An energy chain feeds the carriage of a measuring bridge. Its lower run needs something to lie on between the bridge's two legs, out of sight under a hood.

Datum: the left support's screw, on its top face; x to the right along the chain, whose middle is y 0.
- Supports: M6 threads at x 0 and x 1950, level.
- Chain: 60 mm wide and 24 high outside. Its fixed end is held by two M4 screws from above, at x 1850, y ±10.
- At the end of travel the chain's bend reaches left to x −18.
- The chain must not wander sideways as it rolls.
- Load: 25 N per metre, chain and leads.
- It travels with the bridge, so keep it light. 20 a year.

A stock channel does the whole job: its back carries the chain and its legs guide it. The size is 70 x 30 x 3 mm in 6063-T6, the usual alloy for such sections. Inside it is 64 mm wide, so a 60 mm chain has 2 mm each side, and the 27 mm of leg stands a little higher than the chain.

The legs also make it stiff enough to span 1,950 mm without a middle support. With its own 10 N/m the load is about 35 N/m, and it sags some 3 mm, which a rolling chain doesn't mind.

It is sawn to 2,000 mm, from x −40 to x 1960, so the bend never runs off the end. Two 6.6 mm holes take the support screws. At the fixed end, two 6.1 mm holes take M4 rivet nuts, because a 3 mm wall gives too little thread.

CAD program (CadQuery, mm):

```python
"""X tray, drawn where it stands on the bridge: the brief's datum is at x 100, y 490, z 2660 here."""

import cadquery as cq

TRAY = (70, 30, 3)
RIVET_NUT = (6.1, 10)  # M4, where a wall is too thin for a thread
GAP, PLATE = 30, 20  # from a way to the plate that carries its pads; that plate
BEAM_Y = (65, 365)
X_TRAY_X, X_TRAY_Z = (60, 2060), 2660
CHAIN_OUT = 75
CHAIN_END = 50
CHAIN_ANCHOR = {"X": 1975}
REACH = GAP + PLATE
REAR_PLATE_Y = (BEAM_Y[1] + GAP, BEAM_Y[1] + REACH)
CLEARANCE = {6: 6.6}
X_TRAY_Y = REAR_PLATE_Y[1] + CHAIN_OUT

CHAIN_SCREWS = [(CHAIN_ANCHOR["X"] - CHAIN_END / 2, y) for y in (-10, 10)]
X_TRAY_SCREWS = [(x, 0) for x in (100, 2050)]


def both_sides(half):
    """An outline from its right half."""
    return [*half, *((-u, v) for u, v in reversed(half))]


def channel(size):
    w, h, t = size
    return both_sides([(w / 2, 0), (w / 2, h), (w / 2 - t, h), (w / 2 - t, t)])


tray = (
    cq.Workplane("YZ", origin=(X_TRAY_X[0], X_TRAY_Y, X_TRAY_Z))
    .polyline(channel(TRAY))
    .close()
    .extrude(X_TRAY_X[1] - X_TRAY_X[0])
)

floor = cq.Workplane("XY", origin=(0, X_TRAY_Y, X_TRAY_Z))
tray = tray.cut(floor.pushPoints(X_TRAY_SCREWS).circle(CLEARANCE[6] / 2).extrude(TRAY[2]))
tray = tray.cut(floor.pushPoints(CHAIN_SCREWS).circle(RIVET_NUT[0] / 2).extrude(TRAY[2]))

result = tray
```
